- Keeps the two plates of a drone hub apart where the arm fittings at the rim don't support them.
- Plates: 3 mm thick laminate, inner faces 42 mm apart, each with a 3.4 mm hole on the spacer's axis.
- Above the upper plate lies a 3 mm battery tray, held by the same fastening. It carries 3.9 kg, shared by six spacers; a 3 g landing puts about 20 N on each.
- Cables and boards crowd the space around, so keep it slim.
- Damp air, vibration.
- Six per aircraft: 300 a year.

A load of 20 N asks almost nothing of a 42 mm column; the screws set the size. M3 suits the 3.4 mm holes, and a 6 mm round bar leaves 1.5 mm of wall outside the thread while taking little room from the cables.

Both ends are tapped 8 mm deep. Below, a 10 mm screw passes one plate and reaches 7 mm in. Above, the same length passes tray and plate and still holds 4 mm of thread. Two blind threads leave the middle solid, and either plate can be removed while the other stays fixed.

Length is what matters across the set: all six must match, or the plates bend when tightened. So I take 6061 bar of the finished diameter and face both ends in the lathe. The 0.3 mm chamfers keep burrs off the laminate, and anodising guards against damp.

CAD program (OpenSCAD, mm):

```openscad
// Hub spacer.

$fn = 96;

HUB_GAP = 42;
SPACER_D = 6;
SPACER_THREAD = 8;
THREAD = 3;
PITCH = 0.5;
CHAMFER = 0.3;
eps = 0.01;

length = HUB_GAP;

// A hole that runs down the z axis from the origin.
module drill(diameter, depth) {
    translate([0, 0, -depth])
        cylinder(d = diameter, h = depth + eps);
}

// Blind tapped hole, drilled three pitches deeper than the thread.
module tap(thread, depth) {
    drill(thread, depth);
    drill(thread - PITCH, depth + 3 * PITCH);
}

module chamfered_rod(d, h, c) {
    r = d / 2;
    rotate_extrude()
        polygon([
            [0, 0], [r - c, 0], [r, c],
            [r, h - c], [r - c, h], [0, h]
        ]);
}

difference() {
    chamfered_rod(SPACER_D, length, CHAMFER);
    translate([0, 0, length]) tap(THREAD, SPACER_THREAD);
    rotate([180, 0, 0]) tap(THREAD, SPACER_THREAD);
}
```
